Needed: the first reduction gear behind a small DC motor. It takes its motion from the motor's pinion and passes it to a second gear.

All heights are from the housing's back. The motor pinion has module 1, 12 teeth, profile shift +0.3, and spans 4 to 12; its centre is 32.65 away, which includes 0.15 for play in the motor's seat. The second gear's wheel has module 1.25, 41 teeth, shift -0.3, spans 12 to 20, and its centre is 32.5 away. Pressure angle 20 degrees. The gear turns on a fixed 6 mm axle, on two bought bushes 6 x 8 x 6. Bosses at 6.3 and 20.2 limit it endwise. The output gear, which the second gear drives, begins at 21.

The motor gives 0.32 N m at 1800 rpm and 0.6 N m stalled, for a second or two at a time. Greased, 8,000 a year.

The centres settle the teeth: 2 x 32.5/1 - 12 = 53 for the wheel and 2 x 32.5/1.25 - 41 = 11 for the pinion. The shifts mirror their partners', -0.3 and +0.3; the plus shift also thickens the small pinion's roots.

Wheel and pinion are pressed as one piece in sintered steel. The die gives both sets of teeth, in line with each other, without cutting.

The wheel is 5 wide, from 6.5 to 11.5, so it clears the second gear's wheel by 0.5. The pinion carries on to 20, with 8 mm in mesh. The whole is 13.5 long in 13.9 of room.

A stall puts 0.6 x 53/12 = 2.65 N m on the pinion, or 385 N at its 6.9 mm pitch radius. With a form factor of 0.3 that is 385/(8 x 1.25 x 0.3), about 130 MPa. The 8 mm bore takes the bushes and leaves 1.7 mm under the tooth roots.

The model, in CadQuery:

```python
"""First gear. Origin on its axis, in the wheel's rear face, 6.5 from the housing's back; z points away from that back."""

import math
import cadquery as cq

FIRST_STAGE = (1, 12, 53)
SECOND_STAGE = (1.25, 11, 41)
PROFILE_SHIFT = 0.3
BACKLASH = 0.1
AXLE = 6
FIRST_Z = 6.5
SECOND_Z = 12
OUTPUT_Z = 21
FIRST_END = OUTPUT_Z - 1
LINER_WALL = 1


def polar(radius, angle):
    return (radius * math.cos(math.radians(angle)), radius * math.sin(math.radians(angle)))


def toothed(module, teeth, shift):
    """Involute teeth of 20 degrees with round roots, two arcs to a flank, one tooth on +x."""
    pressure = math.radians(20)
    pitch = module * teeth / 2
    base, tip, root = pitch * math.cos(pressure), pitch + module * (1 + shift), pitch - module * (1.25 - shift)
    thick = module * (math.pi / 2 + 2 * shift * math.tan(pressure) - BACKLASH / 2)

    def half(radius):
        roll = math.acos(min(base / radius, 1))
        return math.degrees(thick / (2 * pitch) + math.tan(pressure) - pressure - math.tan(roll) + roll)

    neck = root + module / 4
    foot = max(base, neck)
    radii = [foot + (tip - foot) * part for part in (0, 0.12, 0.3, 0.65, 1)]
    step = 360 / teeth
    sketch = cq.Workplane("XY").moveTo(*polar(neck, -half(foot)))
    for k in range(teeth):
        middle = 360 * k / teeth
        up = [polar(r, middle - half(r)) for r in radii]
        down = [polar(r, middle + half(r)) for r in reversed(radii)]
        if foot > neck:
            sketch = sketch.lineTo(*up[0])
        sketch = (
            sketch.threePointArc(up[1], up[2])
            .threePointArc(up[3], up[4])
            .threePointArc(polar(tip, middle), down[0])
            .threePointArc(down[1], down[2])
            .threePointArc(down[3], down[4])
        )
        if foot > neck:
            sketch = sketch.lineTo(*polar(neck, middle + half(foot)))
        sketch = sketch.threePointArc(polar(root, middle + step / 2), polar(neck, middle + step - half(foot)))
    return sketch.close()


def pinion_of(stage):
    return toothed(stage[0], stage[1], PROFILE_SHIFT)


def wheel_of(stage):
    return toothed(stage[0], stage[2], -PROFILE_SHIFT)


wide = SECOND_Z - FIRST_Z - 0.5
long = FIRST_END - FIRST_Z

wheel = wheel_of(FIRST_STAGE).extrude(wide)
pinion = pinion_of(SECOND_STAGE).extrude(long - wide).translate((0, 0, wide))

result = wheel.union(pinion).faces(">Z").workplane(origin=(0, 0, 0)).hole(AXLE + 2 * LINER_WALL)
```
